In the welded aluminium roof truss of a moving simulator, this member runs from the peak to the top of the screen, once on each side, six a year. From the peak, the centre of a Ø100 ball, it leads 1,340 mm outward, 1,590 mm forward and 800 mm down to the centre of a Ø60 ball; at the peak a Ø50 tube already leaves 19.6° beside it. Projectors hang from it about 700 mm along and bring up to 320 N (16 kg at 20 m/s²), and lighter members brace it from 1,320 mm onward.

Between the peak and the first braces the member works as a beam 1,320 mm long. With 320 N at 700 mm the moment is 105 N m. A 40 × 2 mm tube has 2,160 mm³, so it sees 49 MPa. A 30 mm tube would see 91 MPa, which is a lot for welded aluminium that is shaken all day.

The alloy is 6061, to weld with the rest of the truss. The tube is sawn from stock, with 2,157 mm between its end cuts. Both ends are cut square where the tube's bore meets the ball, so the ball's surface centres it.

At the peak the neighbouring tube is so close that the two would overlap. This one is fitted later, so its end is notched to the neighbour's 50 mm diameter and welded to it as well as to the ball.

CAD program (FreeCAD, mm):

```python
"""Inner rafter."""

import math
import FreeCAD as App
import Part
from FreeCAD import Vector

TUBE_WALL = 2
NODES = {
    "peak": (Vector(0, 540, 2190), 100),
    "brow": (Vector(2080, 1890, 1750), 60),
    "hanger": (Vector(1340, 2130, 1390.5), 60),
}
TUBES = {
    "Front rafter": (50, "peak", "brow"),
    "Inner rafter": (40, "peak", "hanger"),
}


def tube_line(name):
    _, first, second = TUBES[name]
    return NODES[first][0], NODES[second][0]


def node_gap(name, node):
    """The distance from the middle of a node's ball to the sawn end of a tube."""
    d, ball = TUBES[name][0], NODES[node][1] / 2
    return math.sqrt(ball**2 - (d / 2 - TUBE_WALL) ** 2)


def notched(name, mate):
    """A round tube, sawn and notched to sit on what it joins."""
    # A tube lies along x from its first end; z is in the plane of its notch.
    d, first, second = TUBES[name]
    a, b = tube_line(name)
    start = node_gap(name, first)
    length = (b - a).Length - node_gap(name, second) - start
    base, along = Vector(start, 0, 0), Vector(1, 0, 0)
    outside = Part.makeCylinder(d / 2, length, base, along)
    inside = Part.makeCylinder(d / 2 - TUBE_WALL, length, base, along)

    mate_a, mate_b = tube_line(mate)
    angle = (mate_b - mate_a).getAngle(b - a)
    way = Vector(math.cos(angle), 0, math.sin(angle))
    notch = Part.makeCylinder(TUBES[mate][0] / 2, 500, way * -250, way)
    return outside.cut(inside).cut(notch).removeSplitter()


name = "Inner rafter"

result = notched(name, "Front rafter")
Part.show(result)
```
